Two of these plates, 26.8 mm apart on a common steel hub 25.8 mm in diameter, form the rocker that lifts the contact rod of one circuit-breaker pole. From the hub's axis, each plate holds 10 mm pins 95 mm to the rear for the rod, 88 mm to the front for the driving links, and 48 mm to the front and 8 mm down for an opening spring; closed, one plate's share is 1,200 N from the rod, 1,490 N from the links and 360 N from the spring. The rocker tilts 3.8 degrees each way, 10,000 times, under a deck 26 mm above the axis and over a floor 31 mm below it, and 9,000 plates are needed a year.

The plate is a beam on a central pivot, so it is deepest there and tapers to the ends. I draw it as the outline round five circles: 12 mm radius about each pin and 20 mm about the hub. That leaves 7 mm of steel round every pin hole, and the plate keeps within the 26 mm under the deck.

The bending moment peaks at the hub: 1,200 N x 95 mm = 114 N m. The section there is 43 mm deep and 5 mm thick, less the 26 mm hole, and has a modulus of about 1,200 mm³. That gives 95 MPa, well below the 355 MPa yield of S355, which also welds readily to the hub.

The plate is flat, so the same blank serves on the left and the right. At 9,000 a year a blanking tool pays. The pin holes are pierced 1 mm small and reamed in line through both plates after welding, since welding would otherwise leave the pins askew. The plate is zinc-plated.

CAD program (CadQuery, mm):

```python
"""Rocker plate."""

from math import acos, atan2, cos, degrees, dist, radians, sin
import cadquery as cq


def polar(centre, radius, angle):
    return centre[0] + radius * cos(radians(angle)), centre[1] + radius * sin(radians(angle))


def heading(a, b):
    return degrees(atan2(b[1] - a[1], b[0] - a[0])) % 360


O = (0, 0)
POLE_Y = 330
MAIN = (147, 180)
ROCK = (235, 89)
PIN_D = 10
LINK_T = 5
HUB_D = 26
ROCKER_FRONT, ROCKER_REAR, ROCKER_SPRING = ROCK[0] - MAIN[0], POLE_Y - ROCK[0], (-48, -8)


def arc(centre, radius, start, end):
    return [polar(centre, radius, a) for a in (start, (start + end) / 2, end)]


def hull(plane, *circles):
    """The outline round circles (centre, radius), listed anticlockwise."""
    normals = [heading(a, b) - degrees(acos((ra - rb) / dist(a, b))) for (a, ra), (b, rb) in zip(circles, circles[1:] + circles[:1])]
    arcs = [arc(c, r, start, start + (end - start) % 360) for (c, r), start, end in zip(circles, normals[-1:] + normals[:-1], normals)]
    outline = cq.Workplane(plane).moveTo(*arcs[-1][-1])
    for start, middle, end in arcs:
        outline = outline.lineTo(*start).threePointArc(middle, end)
    return outline.close()


front, rear = (-ROCKER_FRONT, 0), (ROCKER_REAR, 0)
result = (
    hull("YZ", (front, 12), (ROCKER_SPRING, 12), ((0, -2), 20), (rear, 12), ((0, 1), 20))
    .pushPoints([O]).circle(HUB_D / 2)
    .pushPoints([front, rear, ROCKER_SPRING]).circle(PIN_D / 2)
    .extrude(LINK_T / 2, both=True)
)
```
